- Closes the front of a hinged hood, and hides the upper edge and hinges of a window behind it.
- It lies in a plane that leans back 37° from upright. Datum in that plane: u = 0 in the middle, v up the slope from the hood's outer corners.
- Roof: its outer line meets the face through (750, 0), (695, 90), (286, 175) and (207, 83), then straight across the middle; the left half mirrors this.
- Two hinge arms meet the back at u ±330, v 144 to 163.
- Seen from the front, the window's upper edge lies at v 55, as far as u ±685. Its hinges hang down to v 20, within u ±170.
- Load: about 50 N from a hand that lifts the hood at its lower edge.
- Needed: 400 a year, for indoor use.

The roof fixes the upper outline, so the design lies in the lower edge. It must stay under v 55 wherever the window is, and under v 20 in front of the hinges.

I let it fall to v −26 over the middle, out to u ±305, which covers the hinges with room to spare. From there it rises to v 45 at u ±409, still 10 mm below the window's edge, and runs down to the corners at v 0.

Left sharp, those two corners would be bare points of 51°, and the open hood holds them at head height, where they could cut someone. So each has a radius of 3 mm, which takes 4 mm off the tip; the roof's corner behind it is dressed to match after welding.

The piece is a flat blank of 2 mm aluminium, laser-cut, without bends. It can be welded to an aluminium roof and arms, and adds little weight to a hood that is lifted by hand. Its outline follows the roof's outer line, so the front edge of the roof is covered and the seam can be welded from outside.

The part in build123d (millimetres):

```python
"""Hood face."""

import math
from functools import cache
from build123d import *

HOOD_T = 2
ROOF = [(750, -112), (695, -40), (286, 28), (207, -46)]  # right half of its section
BROW = [(750, -112), (409, -76), (305, -133)]  # and of the lower edge of its face
FACE_LEAN = 37
TIP_R = 3  # of the two outer corners, which the open hood holds at head height
Z = Vector(0, 0, 1)
PLAN = (Plane.XY, Z)


def outline(*points):
    """A polygon through (u, v); a third number rounds that corner."""
    with BuildSketch() as sketch:
        Polygon(*[p[:2] for p in points], align=None)
        for u, v, radius in (p for p in points if len(p) > 2 and p[2]):
            fillet(sketch.vertices().sort_by_distance((u, v))[0], radius)
    return sketch.sketch


def both_ways(*half):
    """The corners of a shape that is symmetric about u = 0, from those of its right half."""
    return [*half, *[(-p[0], *p[1:]) for p in reversed(half) if p[0]]]


def pad(view, sketch, start, end, mode=Mode.ADD):
    """Extrudes a sketch between two stations on the view's axis."""
    plane, axis = view
    extrude(Pos(axis * min(start, end)) * (plane * sketch), amount=abs(end - start), dir=axis, mode=mode)


def on_face(x, z):
    return x, (z - ROOF[0][1]) / math.cos(math.radians(FACE_LEAN))


@cache
def make_hood_face():
    top, (tip, *bottom) = [on_face(*p) for p in ROOF[1:]], [on_face(*p) for p in BROW]
    with BuildPart() as face:
        pad(PLAN, outline(*both_ways(*bottom[::-1], (*tip, TIP_R), *top)), 0, HOOD_T)
    return face.part


result = make_hood_face()
```
